This key sends a robot vacuum back to its dock. It is pressed by a finger and lit from below by a lamp on the circuit board. Heights are from the floor, and everything is centred on the key's axis.

- Deck: from 68.5 to 70.5, with a 12.2 mm hole.
- Cover plate: lies on the deck up to 73, with a 12.2 mm hole. It is lifted off by hand, and the key must then stay in place.
- Push switch: its plunger is 3.5 mm across with its top at 59.1. It needs 1.6 N and moves 0.25 mm.
- The switch must never be held down by tolerances.
- A second key, in an 18.2 mm hole, lies 21 mm away.
- The key is fitted into the deck from below; the deck is then lowered over the switch.

Light has to pass, so the key is moulded in a white, diffusing polycarbonate. It is a hollow cap with a 1.5 mm top and walls of about 1.3 mm, which leaves the lamp an open room below.

The top is flush with the cover plate at 73. At 11.5 to 11.6 mm across, it has about 0.3 mm of play all round and does not bind when pressed off centre.

A flange 14.4 mm across sits under the deck and keeps the key in when the plate is off. It stops 0.3 mm short of the deck. The key therefore stands on the switch by its own weight, and an error in height uses up play before it loads the plunger. Until then nothing on the key holds it up, and it would drop out as the deck is lowered over the switch. A strip of masking tape, stuck across the key and the deck from above as the key is fitted, therefore holds it until the deck is down, and comes off before the cover plate goes on.

A central post, 2.6 mm at its tip, reaches down to the plunger. The mould's gate is on the flange, out of sight.

The model, in CadQuery:

```python
"""Home button. Tape across its top holds it in the deck until the deck is down."""

import cadquery as cq

DRAFT = 0.6  # degrees, on the post
DECK_Z = 73
HOME_BUTTON = ((0, -64), 12)
CEILING = 68.5
BOARD_Z = 52.5
BOARD_T = 1.6
BUTTON_PLAY = 0.3

hole = HOME_BUTTON[1]

r, flange = hole / 2 - 0.2, CEILING - BUTTON_PLAY
key = (
    cq.Workplane("XZ")
    .polyline([
        (0, DECK_Z),
        (r - 0.05, DECK_Z),
        (r, flange),
        (r + 1.4, flange),
        (r + 1.4, flange - 1.2),
        (r - 1.3, flange - 1.2),
        (r - 1.4, DECK_Z - 1.5),
        (0, DECK_Z - 1.5),
    ])
    .close()
    .revolve(360, (0, 0, 0), (0, 1, 0))
    .faces(">Z")
    .edges()
    .fillet(0.5)
)

tip = BOARD_Z + BOARD_T + 5
post = cq.Workplane("XY").workplane(offset=tip).circle(2.6 / 2).extrude(DECK_Z - 1 - tip, taper=-DRAFT)

result = key.union(post)
```
